The right boom of a vertical take-off drone carries two lift motors 852 mm apart, each pushing up with 33 N, and 300 are needed a year. Measured aft from the front motor's axis, it is held by vertical M3 screws in 4 mm tubes at 365 and 613 mm, and all leads leave toward the fuselage at 489 mm; each motor has four M3 screws on a 25 mm circle, set at 45° to the boom, which pass through the boom inside 5 mm spacers that stand on its lower wall. Inside, under each rotor, lies a speed controller 44 mm long, 22 mm wide and 10 mm high, fixed by one M3 screw 55 mm from the motor's axis, and it must lose its heat through the boom in air of up to 35 °C.

The boom is beam, duct and heat sink in one, so I take aluminium box tube, 25 x 22 mm with 0.7 mm walls. The inside is 23.6 mm wide and passes the controller and the motor's spacers, and the flat top lets the controller lie close against it.

Bending is greatest at the front holding screw: 33 N × 0.365 m = 12 N m. Less two 4.5 mm holes, the modulus is 380 mm³, which gives 32 MPa.

The tube is sawn to 904 mm, which leaves 26 mm beyond each motor's axis, then routed and anodised black. The motor holes are 5.1 mm in the top wall, for the spacers, and 3.4 mm in the bottom, so that the spacers stand on it. An 8 mm hole under each motor's rim takes its leads down.

A notch 42 mm long in the top inboard edge lets the leads out; there the nominal stress is near 37 MPa, far below yield.

The part in CadQuery (millimetres):

```python
"""Right boom. x runs aft, with the front motor's axis at x = 60; y runs outboard and z up, both from the boom's own axis."""

import cadquery as cq

BOOM_W = 25
BOOM_H = 22
BOOM_WALL = 0.7
BOOM_R = 1.2
MOTOR_X, BOOM_PAST = (60, 912), 26
MOTOR_PCD = 25
LEAD_R = 18.5
LEAD_HOLE = 8
ESC_SCREW = 55
SPACER_HOLE = 5.1
BOOM_SLOT_L, BOOM_SLOT_W, BOOM_SLOT_DEEP, BOOM_SLOT_R = 42, 10, 3, 4  # for the controllers' leads
SADDLE_SCREWS = [(425, 75, 50), (673, 55, 32.5)]  # they hold the boom: x, length, height of its pad above the boom's axis
BOOM_CONDUIT = (549, 20, 19.3, 85)
M3_HOLE = 3.4
M4_HOLE = 4.5


def motor_bolts(x):
    return cq.Workplane("XY", origin=(x, 0, 0)).polarArray(MOTOR_PCD / 2, 45, 360, 4)


BOOM_X = (MOTOR_X[0] - BOOM_PAST, MOTOR_X[1] + BOOM_PAST)
INWARD = (1, -1)  # from each motor toward the boom's middle


def boom_bar(width, height, radius):
    return (
        cq.Workplane("YZ", origin=(BOOM_X[0], 0, 0))
        .rect(width, height)
        .extrude(BOOM_X[1] - BOOM_X[0])
        .edges("|X")
        .fillet(radius)
    )


def make_right_boom():
    boom = boom_bar(BOOM_W, BOOM_H, BOOM_R).cut(
        boom_bar(BOOM_W - 2 * BOOM_WALL, BOOM_H - 2 * BOOM_WALL, BOOM_R - BOOM_WALL)
    )
    for x, inward in zip(MOTOR_X, INWARD):
        boom = (
            boom.cut(motor_bolts(x).circle(M3_HOLE / 2).extrude(BOOM_H, both=True))
            .cut(motor_bolts(x).circle(SPACER_HOLE / 2).extrude(BOOM_H))
            .cut(cq.Workplane("XY").center(x + inward * LEAD_R, 0).circle(LEAD_HOLE / 2).extrude(BOOM_H))
            .cut(cq.Workplane("XY").center(x + inward * ESC_SCREW, 0).circle(M3_HOLE / 2).extrude(BOOM_H))
        )
    saddle_holes = (
        cq.Workplane("XY")
        .pushPoints([(x, 0) for x, _, _ in SADDLE_SCREWS])
        .circle(M4_HOLE / 2)
        .extrude(BOOM_H, both=True)
    )
    slot = (
        cq.Workplane("XY", origin=(BOOM_CONDUIT[0], -BOOM_W / 2, BOOM_H / 2 - BOOM_SLOT_DEEP))
        .rect(BOOM_SLOT_L, 2 * BOOM_SLOT_W)
        .extrude(BOOM_SLOT_DEEP)
        .edges("|Z")
        .fillet(BOOM_SLOT_R)
    )
    return boom.cut(saddle_holes).cut(slot)


result = make_right_boom()
```
